Behind the tank of our mobile sprayer runs a push bar, carried by two upright posts. Design the piece that joins bar to post; two a machine, 80 a year, left and right the same if you can.

Datum is the post's axis. The post is a 25 mm steel tube. The bar, 22 mm across, lies 185 mm behind it at the same height and runs across the machine between the posts. Each of its ends has an M8 thread, and it will be cut to suit your piece. On the right side a hose clip sits on the piece's inner face, 95 mm behind the post, held by an M6 screw.

People push with up to 300 N in any direction, and the whole of it may land on one end when they lean downward. Spray mist settles there.

A flat plate on edge, welded to the post's inner side and powder coated with it, does the job. I take 8 mm S235, 30 high, laser cut. It touches the round post along a line beside the post's axis, so the lever is the full 185 mm. Leaning down with 300 N on one end makes 56 N m; on 1,200 mm³ that is 46 MPa. A sideways push is shared through the bar: 150 N × 185 mm = 28 N m on the thin way's 320 mm³, or 87 MPa.

Both ends are round, at 15 mm radius about the post's and the bar's axes, so no corner faces a hand. A 9 mm hole takes the bar's M8 screw. The M6 thread for the clip goes straight into the plate, 8 mm deep, so no nut is needed. It goes right through, so one piece fits both sides; on the left it stays empty.

The part in build123d (millimetres):

```python
"""Bar arm. Welded to the inner side of a post. z runs up, y back to the bar; the origin is in the middle of the plate's thickness,
16.5 mm inward of the post's axis. The right one carries the drain hose's clip"""

from build123d import *

PLATE_T = 8
POST_Y = 575
BAR_Y = 760
BAR_ARM_W = 30
CLIP_Y = 670
CLEAR = {3: 3.4, 4: 4.5, 4.2: 4.5, 4.8: 5.2, 5: 5.5, 6: 6.6, 8: 9, 10: 10.5, 12: 13.5}
X, Y, Z = Vector(1, 0, 0), Vector(0, 1, 0), Vector(0, 0, 1)
CUT = Mode.SUBTRACT
ON_BASE = (Align.CENTER, Align.CENTER, Align.MIN)


def facing(origin, way, x_dir=None):
    """A place whose z axis points along way."""
    way = Vector(way).normalized()
    return Plane(origin, x_dir=x_dir or (X if abs(way.X) < 0.5 else Y), z_dir=way).location


def boss(d, length, *starts, way=Z, mode=Mode.ADD):
    """A cylinder from each start, along way."""
    with Locations(*(facing(p, way) for p in starts or [(0, 0, 0)])):
        Cylinder(d / 2, length, align=ON_BASE, mode=mode)


def holes(d, depth, *starts, way=Z):
    boss(d, depth, *starts, way=way, mode=CUT)


def slots(length, width, centres, plane=Plane.XY, rotation=0):
    with BuildSketch(plane) as sketch:
        with Locations(*centres):
            SlotOverall(length, width, rotation=rotation)
    return sketch.sketch


reach = BAR_Y - POST_Y
with BuildPart() as part:
    extrude(slots(reach + BAR_ARM_W, BAR_ARM_W, [(reach / 2, 0)], Plane.YZ), amount=PLATE_T / 2, both=True)
    holes(CLEAR[8], PLATE_T, (-PLATE_T / 2, reach, 0), way=X)
    holes(6, PLATE_T, (-PLATE_T / 2, CLIP_Y - POST_Y, 0), way=X)

result = part.part
```
